The drone's main power plug is reached from below, through a window in the deck, and rain thrown up there must not get into the electronics bay. Close the gap between the deck and the circuit board above it.

Datum is the deck's top face, at the window's centre. The window is 33.4 x 16.4 mm with 1 mm corners. The board's underside is 8.5 mm up. A socket of 32 x 15 mm hangs from the board down through the window. A soft foam ring, 3 mm thick, goes under the board and seals when squeezed to 2 mm, with about 6 N in all. Two screw heads, 5.5 mm across, stand on the deck 23 mm to either side along the window's length.

The board is lifted out for service; the deck side stays. It sits close to 44 V contacts. Twenty a year.

A plain rectangular frame, bonded to the deck round the window, makes a chimney for the socket. The foam lies on top, and the board's own screws squeeze it. Lifting the board opens the joint without touching the bond.

The height follows from the stack: 8.5 mm less the 2 mm of squeezed foam is 6.5 mm. The inside repeats the window, 33.4 x 16.4 mm, so there is no ledge to hold water, and the socket has 0.7 mm all round.

Outside it is 39 x 22 mm with 3 mm corners. The screw heads begin 20.25 mm from the centre and the frame ends at 19.5 mm, so it clears them. This gives walls of 2.8 mm, far more than 6 N needs, but the width is wanted as a seat for foam above and glue below.

PA12 insulates, which matters this near to the contacts. Sintering makes twenty a year without a tool.

CAD program (build123d, mm):

```python
"""Key shroud. Bonded round the deck's window, which it shuts off from the bay."""

from build123d import *

SHEET_T = 1.5
GASKET_GAP = 2
STANDOFF_LEN = 10
BOARD_Z = STANDOFF_LEN - SHEET_T
KEY_WINDOW, SHROUD, SHROUD_H = (33.4, 16.4, 1), (39, 22, 3), BOARD_Z - GASKET_GAP
CUT = Mode.SUBTRACT
height = SHROUD_H

with BuildPart() as frame:
    with BuildSketch():
        RectangleRounded(*SHROUD)
        RectangleRounded(*KEY_WINDOW, mode=CUT)
    extrude(amount=height)

result = frame.part
```
